Between the upright walls and the flat top of a cart's sheet cover runs a 45° edge, which must take knocks and be welded and ground smooth; two equal pieces close the ring, 200 a year. The walls' outer face follows a ring of 758 mm straight sides, 130 mm corners turning 81°, 60 mm straights and ends bowed at 1,720 mm through 18°, with wall seams on the short straights, 45 mm from the corners. Both sheets are 1.5 mm thick, and the top sheet's underside is 14.1 mm above the walls' upper edge, with its rim 14.1 mm inside their inner face.

A 45° face 14.1 mm high and wide is 20 mm across, so a standard 20 × 2 mm flat bar in S235 fits without trimming. It is bent on its diagonal to half of the ring, about 1,786 mm measured along the wall's face.

The corners are the hard part. Set at 45°, the bar reaches 7.8 mm either side of its middle line, which has a radius of 121 mm there. The strain is 6.4%, well within what mild steel stretches.

The bar's outer face starts at the wall's inner edge and ends at the top sheet's lower edge. Each joint is then an open corner as deep as the sheet, which the weld fills before grinding.

Each piece ends in the middle of a short straight. Its joints are flat there and lie 15 mm from the wall seams, so no two butt seams meet.

The model, in build123d:

```python
"""Bevel strip."""

import math
from build123d import *

LENGTH = 1100
WIDTH = 900


def sin(degrees):
    return math.sin(math.radians(degrees))


def cos(degrees):
    return math.cos(math.radians(degrees))


BUMPER_OUT = 12
HALF_L, HALF_W = LENGTH / 2 - BUMPER_OUT, WIDTH / 2 - BUMPER_OUT
SHELL_TOP = 324
SHELL_T = 1.5
CORNER_R = 130
END_ANGLE = 9
END_FLAT = 60
BOW_R = (HALF_W - CORNER_R * (1 - sin(END_ANGLE)) - END_FLAT * cos(END_ANGLE)) / sin(END_ANGLE)
SIDE_X = HALF_L - CORNER_R * cos(END_ANGLE) - END_FLAT * sin(END_ANGLE) - BOW_R * (1 - cos(END_ANGLE))
BEVEL_W, BEVEL_T = 20, 2
BEVEL_RUN = BEVEL_W * cos(45)
WALL_TOP = SHELL_TOP - SHELL_T - BEVEL_RUN
MID_SIDE = (0, -HALF_W, 0)
CORNER, BOW = (CORNER_R, 90 - END_ANGLE), (BOW_R, 2 * END_ANGLE)
TO_FLAT = [SIDE_X, CORNER]
BEVEL = (TO_FLAT + [END_FLAT / 2], [END_FLAT / 2, BOW, END_FLAT, CORNER, 2 * SIDE_X, CORNER, END_FLAT / 2])


def after(spot, runs):
    """The x, y and heading that a row of straights and turns leads to."""
    x, y, way = spot
    for run in runs:
        radius, turn = run if isinstance(run, tuple) else (0, 0)
        chord = 2 * radius * sin(abs(turn) / 2) if turn else run
        x, y, way = x + chord * cos(way + turn / 2), y + chord * sin(way + turn / 2), way + turn
    return x, y, way


def beside(spot, off):
    x, y, way = spot
    return x + off * sin(way), y - off * cos(way)


def track(spot, runs, off=0):
    with BuildLine() as line:
        for run in runs:
            end = after(spot, [run])
            if isinstance(run, tuple):
                ThreePointArc(beside(spot, off), beside(after(spot, [(run[0], run[1] / 2)]), off), beside(end, off))
            else:
                Line(beside(spot, off), beside(end, off))
            spot = end
    return line.wire()


def swept(stretch, section, z):
    """A section (outward, up) led along a stretch of the shell's outline at height z."""
    lead, runs = stretch
    spot = after(MID_SIDE, lead)
    across = Plane((spot[0], spot[1], z), x_dir=(sin(spot[2]), -cos(spot[2]), 0), z_dir=(-cos(spot[2]), -sin(spot[2]), 0))
    with BuildPart() as part:
        sweep(across * section, Pos(Z=z) * track(spot, runs))
    return part.part


BEVEL_MIDDLE = (-SHELL_T - (BEVEL_W + BEVEL_T) / 2 * cos(45), (BEVEL_W - BEVEL_T) / 2 * cos(45))

with BuildSketch() as section:
    with Locations(BEVEL_MIDDLE):
        Rectangle(BEVEL_W, BEVEL_T, rotation=-45)

result = swept(BEVEL, section.sketch, WALL_TOP)
```
